- One of two plates that clamp a ball at each end of a short arm.
- Datum: the plane through both balls' centres, midway between them.
- Balls: 13 mm, at 16.5 mm either side. Their 5.5 mm necks swing 105° each way from the arm's line and lean 7° toward the plate.
- Bolt: M4 × 16 through the middle, its head seated 4.7 mm beyond the datum plane. A knob bears on this plate's outside and needs 4 mm of thread.
- Tightening: 400 N in the bolt. Each ball must then hold 0.4 N m at a friction of 0.17.
- The other plate has the same inner side, turned end for end. With the knob half a turn back, the two must stay in line and keep the balls.
- 20,000 a year, plus as many far plates that differ only in a pocket for the bolt's head.

Each ball takes 200 N at 16.5 mm from the bolt, so the plate bends with 3,300 N mm. A flat plate 2.8 mm thick and 21 mm wide would see about 150 MPa beside the bolt hole, close to the yield of die-cast A380. Four ribs, 3.7 mm high, stiffen the middle. They stop short of the balls so that the necks can swing.

Die casting suits ribs and sockets, and one die serves both plates. The walls draw at 5° or more, the bolt hole at 2.5° a side.

Each ball bears only beyond 50° from the socket's axis, on a lip raised 0.4 mm. There it wedges: 200 / (cos 50° + 0.17 × sin 50°) = 259 N a seat, and two seats hold about 0.44 N m. The seats stay unpainted. Above them the socket narrows to a 7.2 mm opening.

A peg at 7 mm from the middle reaches into the other plate's rib channel with about 0.15 mm a side, which keeps the slack plates in line. The outer face lies 7 mm from the datum, leaving the knob 4.3 mm of thread.

CAD program (OpenSCAD, mm):

```openscad
// Near plate. Origin: midway between the balls.

$fn = 96;

BALL_D = 13;
ARM_L = 33;
PLATE_W = 21;
PLATE_T = 2.8;
PLATE_GAP = 8.4;
PLATE_R = 0.8;
SOCKET_D = 7.2;
// each ball bears only further than this from the socket's axis, where it wedges
CUP_H = 0.4;
CUP_WALL = 1.2;
CUP_ANGLE = 50;
RIB_L = 21;
RIB_W = 2.2;
RIB_H = 3.7;
RIB_R = 0.8;
// over and between the two inner ribs
SPINE_W = 12;
CHANNEL_W = 5;
// fills the channel round the bolt
PILLOW_L = 10;
PILLOW_H = 2.5;
PEG_X = 7;
PEG_L = 2.5;
PEG_W = 5.5;
PEG_H = 3;
DIE_DRAFT = 5; // of the die castings
BOLT_D = 4;
BOLT_PLAY = 0.3;
PLATE_FACE = PLATE_GAP / 2 + PLATE_T;
RIB_LEAN = RIB_H * tan(DIE_DRAFT);
eps = 0.01;

// A solid of revolution about z, from [diameter, z] corners.
module turned(outline) {
    rotate_extrude()
        polygon([for (p = outline) [p[0] / 2, p[1]]]);
}

// A block that hangs from z = 0 and narrows by the draft, with a little overlap above.
module drafted_block(length, width, height) {
    lean = height * tan(DIE_DRAFT);
    hull() {
        mirror([0, 0, 1])
            linear_extrude(height, scale = [1 - 2 * lean / length, 1 - 2 * lean / width])
                square([length, width], center = true);
        translate([-length / 2, -width / 2, 0])
            cube([length, width, eps]);
    }
}

// Rounds the inner corners of a profile.
module fillet_inner(r) {
    offset(r = -r) offset(delta = r) children();
}

// The corners of a rib that hangs from its root and narrows by lean on each side.
function rib_outline(width, lean) = [
    [-width / 2, 0], [width / 2, 0],
    [width / 2 - lean, -RIB_H], [lean - width / 2, -RIB_H]
];

// The four ribs of an arm plate, with a radius at their roots and where they run out.
module plate_ribs() {
    translate([0, 0, PLATE_GAP / 2])
        intersection() {
            rotate([90, 0, 90])
                linear_extrude(2 * RIB_L, center = true)
                    fillet_inner(RIB_R) {
                        // the root layer stays inside the drafted plate
                        polygon([
                            [-PLATE_W / 2, 0], [PLATE_W / 2, 0],
                            [PLATE_W / 2 - 1, 1], [1 - PLATE_W / 2, 1]
                        ]);
                        for (rib = [[(PLATE_W - RIB_W) / 2, RIB_W],
                                    [(SPINE_W + CHANNEL_W) / 4, (SPINE_W - CHANNEL_W) / 2]],
                             side = [-1, 1])
                            translate([side * rib[0], 0])
                                polygon(rib_outline(rib[1], RIB_LEAN));
                    }

            rotate([90, 0, 0])
                linear_extrude(2 * PLATE_W, center = true)
                    fillet_inner(2 * RIB_R) {
                        polygon(rib_outline(RIB_L + 2 * RIB_LEAN, RIB_H * tan(3 * DIE_DRAFT)));
                        translate([-ARM_L / 2, 0])
                            square([ARM_L, 1]);
                    }
        }
}

// A ball's seat, and the relief above it that opens in the plate's face.
module socket_room() {
    r = BALL_D / 2;
    angle = 90 - CUP_ANGLE;
    steps = 20;
    rotate_extrude()
        polygon(concat(
            [for (i = [0:steps]) r * [cos(angle * i / steps), sin(angle * i / steps)]],
            [
                [SOCKET_D / 2 + 0.1, PLATE_FACE - 1],
                [SOCKET_D / 2, PLATE_FACE],
                [SOCKET_D / 2, PLATE_FACE + eps],
                [0, PLATE_FACE + eps],
                [0, 0]
            ]
        ));
}

module bolt_room() {
    turned([
        [0, 0],
        [BOLT_D + BOLT_PLAY + PLATE_FACE * tan(DIE_DRAFT), 0],
        [BOLT_D + BOLT_PLAY, PLATE_FACE],
        [BOLT_D + BOLT_PLAY, PLATE_FACE + eps],
        [0, PLATE_FACE + eps]
    ]);
}

// One round end of the plate, drafted, with a radius round its face.
module plate_end() {
    arc_x = PLATE_W / 2 - (PLATE_T - PLATE_R) * tan(DIE_DRAFT) - PLATE_R / cos(DIE_DRAFT);
    arc_z = PLATE_FACE - PLATE_R;
    steps = 16;
    rotate_extrude()
        polygon(concat(
            [[0, PLATE_GAP / 2], [PLATE_W / 2, PLATE_GAP / 2]],
            [for (i = [0:steps])
                let (a = DIE_DRAFT + (90 - DIE_DRAFT) * i / steps)
                [arc_x + PLATE_R * cos(a), arc_z + PLATE_R * sin(a)]],
            [[0, PLATE_FACE]]
        ));
}

module plate() {
    hull()
        for (x = [-ARM_L / 2, ARM_L / 2])
            translate([x, 0, 0]) plate_end();
    plate_ribs();
}

module pillow() {
    translate([(PEG_X - PILLOW_L / 2) / 2, 0, PLATE_GAP / 2])
        drafted_block(PILLOW_L / 2 + PEG_X, SPINE_W - 2, PILLOW_H);
}

module peg_root() {
    translate([PEG_X, 0, PLATE_GAP / 2])
        drafted_block(PEG_L + 2 * RIB_LEAN, SPINE_W - 3, RIB_H);
}

// a peg in the other plate's channel keeps the slack plates in line
module peg() {
    translate([PEG_X, 0, PLATE_GAP / 2 - RIB_H])
        drafted_block(PEG_L, PEG_W, PEG_H);
}

module cup() {
    root = PLATE_GAP / 2;
    d = sqrt(pow(BALL_D, 2) - pow(PLATE_GAP, 2)) + 2 * (CUP_WALL + CUP_H);
    turned([
        [0, root - CUP_H],
        [d - 2 * CUP_H, root - CUP_H],
        [d, root],
        [d, root + eps],
        [0, root + eps]
    ]);
}

difference() {
    union() {
        plate();
        pillow();
        peg_root();
        peg();
        for (x = [-ARM_L / 2, ARM_L / 2])
            translate([x, 0, 0]) cup();
    }
    for (x = [-ARM_L / 2, ARM_L / 2])
        translate([x, 0, 0]) socket_room();
    bolt_room();
}
```
